- Senses rising foam in a soup maker: foam that touches it closes a tiny electrical circuit.
- Sits in a plastic stem that hangs from the lid. Datum: the stem's lower end, z=0, z up. The stem is 6 across there.
- Bore: 3.2 at the bottom, 46 long.
- At z=46 the bore opens on a flat seat, with a pocket 5.4 across and 1.9 deep for a 3x1.5 O-ring.
- On the seat go a 0.5 washer, an M3 nut, a 0.7 ring terminal and a second M3 nut, each nut 2.4 high.
- Another part lies across at z=55.
- Soup surface: about z=-21. The tip must stay 15 or more above it.
- Boiling, salty, acid food; wiped clean by hand.
- One per product, 150,000 a year.

Salt and acid call for stainless 304, passivated. A long pin with a small head is a natural cold-heading job at this volume, with the M3 thread rolled afterwards.

The shank is 3 mm, which squeezes the O-ring's 1.5 mm section into a 1.2 mm gap, or 20%.

The head is 4.6 mm across and 3 mm high. It bears on the stem's end and leaves the tip about 18 mm above the soup. Its lower edge is rounded by 2 mm, so food wipes off. The head takes about 5.6 mm of wire, under two diameters, so it can be upset without buckling.

The shank is 53.5 mm long, with thread on the last 7.5 mm. Washer, nuts and terminal take 6 mm of that, and the end stays 1.5 mm below the part above.

CAD program (CadQuery, mm):

```python
"""Probe."""

import cadquery as cq

PROBE_HEAD_D = 4.6
PROBE_HEAD_H = 3
PROBE_HEAD_R = 2
PROBE_D = 3
PROBE_L = 53.5

# An (r, z) profile revolved about z
probe = (
    cq.Workplane("XZ")
    .moveTo(0, -PROBE_HEAD_H)
    .lineTo(PROBE_HEAD_D / 2 - PROBE_HEAD_R, -PROBE_HEAD_H)
    .tangentArcPoint((PROBE_HEAD_R, PROBE_HEAD_R), relative=True)
    .lineTo(PROBE_HEAD_D / 2, 0)
    .lineTo(PROBE_D / 2, 0)
    .lineTo(PROBE_D / 2, PROBE_L)
    .lineTo(0, PROBE_L)
    .close()
    .revolve(360, (0, 0, 0), (0, 1, 0))
)

result = probe
```
